Inside a servo motor, a retainer holds the front bearing in its shield against 100 N of thrust toward the rear; it already hangs on the shaft, between the bearing and a 29 mm collar 5 mm behind it, when the shield is slid on. From the bearing's rear face, the datum, the outer ring presses between 32.6 and 40 mm diameter, the inner ring ends at 24.4 mm, the shaft is 24 mm, and the shield's face lies 0.2 mm ahead. Four M4 screws come through the shield from the front on a 48 mm circle and end 4.5 mm behind the datum, and a 5 mm dowel at 24.5 mm radius, midway between two screws, reaches 2.8 mm behind it and must never work through into the winding. Yearly need: 5,000.

The screws arrive from the front and nothing can reach behind, so the retainer has to be its own nut. A 4 mm plate gives M4 a thread one diameter long and still floats 1 mm between bearing and collar.

It is blanked from S235, then drilled, tapped and zinc-plated. The 25.5 mm bore clears the shaft by 0.75 mm all round and the inner ring by nearly 0.6 mm, yet cannot pass the 29 mm collar. The 58 mm outside leaves 3 mm of metal beyond the threads. Since the shield's face is 0.2 mm further forward, the plate bears on the outer ring and clamps it.

The dowel finds a 5.1 mm hole and lines up the threads, which cannot be seen. That hole narrows to 3.3 mm before it leaves the plate, so the dowel cannot pass. Small countersinks lead the screws in.

CAD program (CadQuery, mm):

```python
"""Bearing retainer. z points to the front: the plate's rear face is at z = 0, the bearing's rear face (the datum) at z = 4."""

import math
import cadquery as cq

DRILL_POINT = 140
DOWEL_CLEAR = 5.1
DOWEL_SINK = 6
RETAINER_CIRCLE = 48
RETAINER_D = 58
RETAINER_BORE = 25.5
RETAINER_THICK = 4
RETAINER_SINK = 4.4
RETAINER_DOWEL_ANGLE = 45
RETAINER_DOWEL_OUT, DOWEL_STOP_D = 3, 3.3  # a step in the retainer's hole keeps the dowel from the winding


def polar(r, angle):
    return r * math.cos(math.radians(angle)), r * math.sin(math.radians(angle))


def dowel_hole(d, depth):
    """A blind hole along -z with a lead-in."""
    point = d / 2 / math.tan(math.radians(DRILL_POINT / 2))
    return (
        cq.Workplane("XZ")
        .polyline([
            (0, 0),
            (DOWEL_SINK / 2, 0),
            (d / 2, -(DOWEL_SINK - d) / 2),
            (d / 2, -depth),
            (0, -depth - point),
        ])
        .close()
        .revolve(360, (0, 0), (0, 1))
    )


RETAINER_HOLES = [polar(RETAINER_CIRCLE / 2, 90 * k) for k in range(4)]
HUB_BOSS_R = RETAINER_CIRCLE / 2 + 0.5
RETAINER_DOWEL = polar(HUB_BOSS_R, RETAINER_DOWEL_ANGLE)

retainer = (
    cq.Workplane("XY")
    .circle(RETAINER_D / 2)
    .circle(RETAINER_BORE / 2)
    .extrude(RETAINER_THICK)
    .faces(">Z")
    .workplane(origin=(0, 0, RETAINER_THICK))
    .pushPoints(RETAINER_HOLES)
    .cskHole(4, RETAINER_SINK, 90)
    .cut(dowel_hole(DOWEL_CLEAR, RETAINER_DOWEL_OUT).translate((*RETAINER_DOWEL, RETAINER_THICK)))
    .faces(">Z")
    .workplane(origin=(0, 0, RETAINER_THICK))
    .pushPoints([RETAINER_DOWEL])
    .hole(DOWEL_STOP_D)
)

result = retainer
```
